A robot vacuum cleaner's left wheels swing up into the body. Design the hood that closes the well above them, keeps dirt off the electronics and stops the swing arm at the top.

x is outward and y rearward from the body's centre, heights are from the floor.
- Raised, the axle is at y = 48, height 34. The main wheel has a radius of 34 (x = 112.4 to 130.6), the inner one 19 (x = 86.4 to 102.6). Both drop 20.
- The arm comes in from the front, inboard of x = 112, but for what lies within the main wheel and one screw head. That head reaches x = 113.4, and moves from y = 7, height 59 to y = 17, height 51 as the wheels drop. The arm's top at y = 31.1, height 64.6, x = 103.2 to 110, is the place to stop it. A bump presses there with 28 N.
- A spring post at (90, 78.5) ends at 64.
- The chassis well ends at 35.7, with screw bosses up to 36 at (78.5, 40), (137.5, 40) and (95, 90.5). A screw tower, 9.4 across, stands at (137, 15) up to 46. The shell's screw boss, 5.8 to 6.4 across, goes on above it.
- The shell above is at 68.5 inboard of x = 103. Outboard it is at 71 over the axle and slopes down behind it.

100,000 a year of this hand.

There is little height to share: the raised wheel reaches 68 and the shell begins at 71. A thin moulded wall is the way to fit between them, so the hood is ABS, 1.5 thick. Its roof over the main wheel lies from 69.1 to 70.6, which leaves 1.1 to the tyre. Behind the axle the roof follows the wheel in a quarter circle. Over the inner wheel and the spring it steps down to 67.7, below the lower part of the shell.

The sides lean in with their draft, and clear the tyre by at least 1.0 and the inner wheel by 1.7. The front is open inboard of the main wheel, where the arm comes in.

A block, 3 × 4, hangs from the low roof and meets the arm at 64.6. The 28 N put about 2 MPa on its section. The roof round it has more to bear, as it bends between side walls 49 apart. A strip 26 wide, counted as free to turn at both walls, sees 28 × 21 × 28 / 49 = 336 N·mm, or 34 MPa. ABS yields at about 40, so that leaves little to spare, and with a modulus of 2300 the strip would rise by 28 × 21² × 28² / (3 × 2300 × 7.3 × 49) = 3.9. It meets the shell after 0.8, at about 6 N, and the shell takes the rest. But the arm turns about y = -11, so the wheel has then risen by 0.8 × 59 / 42 = 1.1. That is all its room, and the tyre can rub on the roof.

So the stop is too soft as drawn. The low roof needs a pad on top, 0.6 high, at x = 95 to 101 and y = 27 to 35, which meets the shell after 0.2. The roof bends by about 0.2 more between pad and block, so the wheel rises by 0.6 and keeps 0.5 to the roof.

Three lugs, 2 thick, rest on the chassis bosses and take 2.9 mm screws from above. The lower front corner is cut away for the chassis's screw tower. All walls rise in one direction, so the mould needs no slides.

CAD program (CadQuery, mm):

```python
"""Left wheel housing."""

import math
import cadquery as cq

WALL = 2
THIN = 1.6
DRAFT = 0.6
SEAM = 46
TOP = 76.5
SHELL_SCREWS = [(0, -134), (89.5, -100), (-89.5, -100), (137, 15), (-137, 15), (90, 115), (-90, 115)]
BIG, SMALL = 2.9, 2.2
CLEAR = {BIG: 3.2, SMALL: 2.5}
PINION = 11
FINAL = 54
COARSE = 0.7


def step(start, length, angle):
    return (start[0] + length * math.cos(math.radians(angle)), start[1] + length * math.sin(math.radians(angle)))


def centres(teeth, module):
    return module * (PINION + teeth) / 2


AXLE_Y = 48
WHEEL_R = 34
CASE_X = 110
WHEEL_TRAIN = (138, 190, 205)  # from the axle to each next shaft
W_SECOND = step((0, 0), centres(FINAL, COARSE), WHEEL_TRAIN[0])
CASE_SHALLOW = -6.8
SECOND_R = 15.4
HOOD_X, HOOD_NOSE, HOOD_FRONT, HOOD_REAR, HOOD_Z, HOOD_SCREWS = (83, 105, 133.5), 10.5, 22, 87, 36, [(78.5, 40), (137.5, 40), (95, 90.5)]


def block(x0, x1, y0, y1, z0, z1, draft=0):
    """A block from z0 up to z1, its walls leaning in by the draft."""
    return (
        cq.Workplane("XY", origin=((x0 + x1) / 2, (y0 + y1) / 2, z0))
        .rect(x1 - x0, y1 - y0)
        .extrude(z1 - z0, taper=draft)
    )


def hood_form(inset=0):
    x0, step_x, x1 = HOOD_X
    r, front, nose = WHEEL_R + 2.6 - inset, HOOD_FRONT - 3 * inset, HOOD_NOSE + inset
    arch = (
        cq.Workplane("YZ", origin=(step_x + inset, 0, 0))
        .moveTo(nose - 1, WHEEL_R)
        .lineTo(nose - 1, WHEEL_R + r)
        .lineTo(AXLE_Y, WHEEL_R + r)
        .threePointArc(step((AXLE_Y, WHEEL_R), r, 45), (AXLE_Y + r, WHEEL_R))
        .close()
        .extrude(x1 - step_x - inset)
    )
    side = block(x0 - 1, step_x + 3 * THIN - inset, front - 1, HOOD_REAR - inset, HOOD_Z, 67.7 - inset, DRAFT)
    outline = block(x0 + inset, x1 - inset, front, HOOD_REAR + 5, HOOD_Z, TOP, DRAFT).union(
        block(CASE_X + 3.8 - 3 * inset, x1 - inset, nose, HOOD_REAR, HOOD_Z, TOP, DRAFT)
    )
    return arch.union(side).intersect(outline)


def make_left_wheel_housing():
    stop_y = AXLE_Y + W_SECOND[0]
    hood = hood_form()
    for at, towards in zip(HOOD_SCREWS, (0, 180, -90)):
        x, y = step(at, 2, towards)
        hood = hood.union(cq.Workplane("XY", origin=(x, y, HOOD_Z)).slot2D(4 + 7, 7, towards).extrude(WALL))
    hood = hood.cut(hood_form(1.5))

    # the arm's upper stop
    hood = hood.union(
        block(
            CASE_X + CASE_SHALLOW, CASE_X + CASE_SHALLOW + 3,
            stop_y - 2, stop_y + 2,
            WHEEL_R + W_SECOND[1] + SECOND_R - 0.03, 66.5,
        )
    )

    # a screw well of the chassis fills this corner
    hood = hood.cut(
        block(
            HOOD_X[2] - 2.5, HOOD_X[2] + 1,
            HOOD_NOSE - 1, SHELL_SCREWS[3][1] + 4.3,
            HOOD_Z, SEAM + 0.4, DRAFT,
        )
    )

    screw_holes = (
        cq.Workplane("XY", origin=(0, 0, HOOD_Z))
        .pushPoints(HOOD_SCREWS)
        .circle(CLEAR[BIG] / 2)
        .extrude(WALL)
    )
    return hood.cut(screw_holes)


result = make_left_wheel_housing()
```
